Each end of an open toothed belt has to be anchored in a steel clamp. The part wanted lies under the belt, engages its teeth and hands the pull to the clamp.

- Belt: 40 wide, 5 mm pitch, round teeth of 1.49 radius and 2.06 height.
- Pull: up to 2,600 N, changing with every stroke. Keep the load below 10 N per mm of tooth.
- Clamp mouth: 40.5 long and 9.2 high, of which the belt's body takes 1.7. A lip 4.8 high closes the lower part of the end toward which the belt pulls.
- An M6 set screw rises through the mouth's floor, 20 from the lip, and presses part and belt against the roof.
- 4,000 a year.

Eight teeth fill the mouth's length and share the pull: 2,600 / (8 x 40) = 8.1 N per mm. Seven would give 9.3, close to the limit.

Because the grooves run straight across, the toothed section can be extruded in 6061-T6 and sawn off at the belt's width of 40. No groove is cut singly. They are 3 wide and 2.2 deep, a close fit round the belt's teeth, and the edges between them are rounded by 0.4 to spare the fabric.

The plate is 7 thick. Allowing for rounded edges, its end face bears on the lip over at least 3.5 mm of height, less the 8 x 1 that the channel in the back takes from it: 2,600 / (3.5 x 40 - 8 x 1) = 20 MPa. A recess of 6.5 diameter in the back takes the set screw's tip, so the plate can't creep sideways. A shallow channel, 8 wide, runs along the back. Tumbling takes off the saw burrs.

The model, in FreeCAD:

```python
"""Toothed plate."""

import FreeCAD as App
import Part
from FreeCAD import Vector

BELT_PITCH, BELT_W = 5, 40
PLATE_TEETH = 8
PLATE_T = 7
PLATE_GROOVE_R = 1.5
PLATE_GROOVE_DEPTH = 2.2
PLATE_CHANNEL_W = 8
PLATE_CHANNEL_DEPTH = 1
PLATE_RECESS_D = 6.5
PLATE_RECESS_DEPTH = 1.5
PLATE_L = PLATE_TEETH * BELT_PITCH


def groove(x):
    """Round-bottomed groove across the plate, open at the top."""
    y = -BELT_W / 2
    z = PLATE_GROOVE_R - PLATE_GROOVE_DEPTH
    top = PLATE_GROOVE_DEPTH
    left, right = x - PLATE_GROOVE_R, x + PLATE_GROOVE_R
    bottom = Part.Arc(
        Vector(left, y, z), Vector(x, y, -PLATE_GROOVE_DEPTH), Vector(right, y, z)
    ).toShape()
    sides = Part.makePolygon([
        Vector(right, y, z), Vector(right, y, top), Vector(left, y, top), Vector(left, y, z)
    ])
    profile = Part.Wire([bottom] + sides.Edges)
    return Part.Face(profile).extrude(Vector(0, BELT_W, 0))


plate = Part.makeBox(PLATE_L, BELT_W, PLATE_T, Vector(-PLATE_L / 2, -BELT_W / 2, -PLATE_T))
for i in range(PLATE_TEETH):
    plate = plate.cut(groove((i - (PLATE_TEETH - 1) / 2) * BELT_PITCH))

# long edges of the top face
top_edges = [
    e for e in plate.Edges
    if abs(e.CenterOfMass.z) < 1e-4 and abs(e.CenterOfMass.y) < 1e-4
]
plate = plate.makeFillet(0.4, top_edges)

channel = Part.makeBox(
    PLATE_L, PLATE_CHANNEL_W, PLATE_CHANNEL_DEPTH,
    Vector(-PLATE_L / 2, -PLATE_CHANNEL_W / 2, -PLATE_T),
)
recess = Part.makeCylinder(PLATE_RECESS_D / 2, PLATE_RECESS_DEPTH, Vector(0, 0, -PLATE_T))
plate = plate.cut(channel).cut(recess)

result = plate
Part.show(result)
```
